- Sets where a quadcopter's battery comes to rest, because its place sets the aircraft's balance. It also guides the pack as it is pushed in by hand from the tail.
- Datum: body centre, on the top of a 3 mm deck; y to the tail.
- Battery: 64 mm wide, 50 mm high, 1.1 kg, on a 2 mm pad. Its front must rest at y = 2.5, against a 2 mm rubber pad, 54 × 22 mm.
- M3 screws are available at (±41, 22).
- A strap comes up through the deck beside the pack from y = 32 on.
- Posts stand at (±50, 14), 6 mm across. Electronics fill the deck ahead of y = −8.
- Two straps hold the pack in flight.
- One per aircraft, 12 a year.

The pack must slide in without looking and always stop at the same place, so I join a stop wall and two cheeks in one printed nylon part.

The wall's face is at y = 0.5, and the rubber pad brings the pack to 2.5. It is 3 mm thick and 32 mm high, enough for the whole pad. The cheeks leave 0.5 mm each side of the pack and flare by 2 mm over their last 8 mm, which leads its corners in. They end at y = 28, clear of the strap. From the wall they slope down to 12 mm, so they brace it against the push.

The floor between the cheeks is left out, because the pack's pad lies there. Ears 3 mm thick outside the cheeks take the two screws. It is printed standing on these feet.

CAD program (build123d, mm):

```python
"""Battery stop. The pack slides in between two flared cheeks until it seats on the padded wall, which sets the trim"""

from build123d import *

M3_CLEAR = 3.4


def both(points):
    """Points of the +x side with their mirror images."""
    return [*points, *((-x, y) for x, y in reversed(points))]


BATTERY = (64, 165, 50)
BATTERY_Y = 85
PAD = 2
STOP_Y = BATTERY_Y - BATTERY[1] / 2 - PAD
STOP_WALL = 3
STOP_H = 32
STOP_SCREWS = both([(41, 22)])
GUIDE_END, GUIDE_H, GUIDE_PLAY, GUIDE_FLARE = 28, 12, 0.5, (2, 8)
FOOT_T = 3
BOSS_D = 8

inner, front, (flare, run) = BATTERY[0] / 2 + GUIDE_PLAY, STOP_Y - STOP_WALL, GUIDE_FLARE
outer = inner + STOP_WALL
with BuildPart() as part:
    with BuildSketch(Plane.YZ):
        Polygon((front, 0), (GUIDE_END, 0), (GUIDE_END, GUIDE_H), (STOP_Y + PAD, STOP_H), (front, STOP_H), align=None)
    extrude(amount=outer, both=True)
    with BuildSketch():
        with Locations((0, STOP_SCREWS[0][1])):
            SlotCenterToCenter(2 * STOP_SCREWS[0][0], BOSS_D + 2)
    extrude(amount=FOOT_T)
    with BuildSketch():
        Polygon(*both([(inner, STOP_Y), (inner, GUIDE_END - run), (inner + flare, GUIDE_END)]), align=None)
    extrude(amount=STOP_H, mode=Mode.SUBTRACT)
    with Locations(*STOP_SCREWS):
        Hole(M3_CLEAR / 2)

result = part.part
```
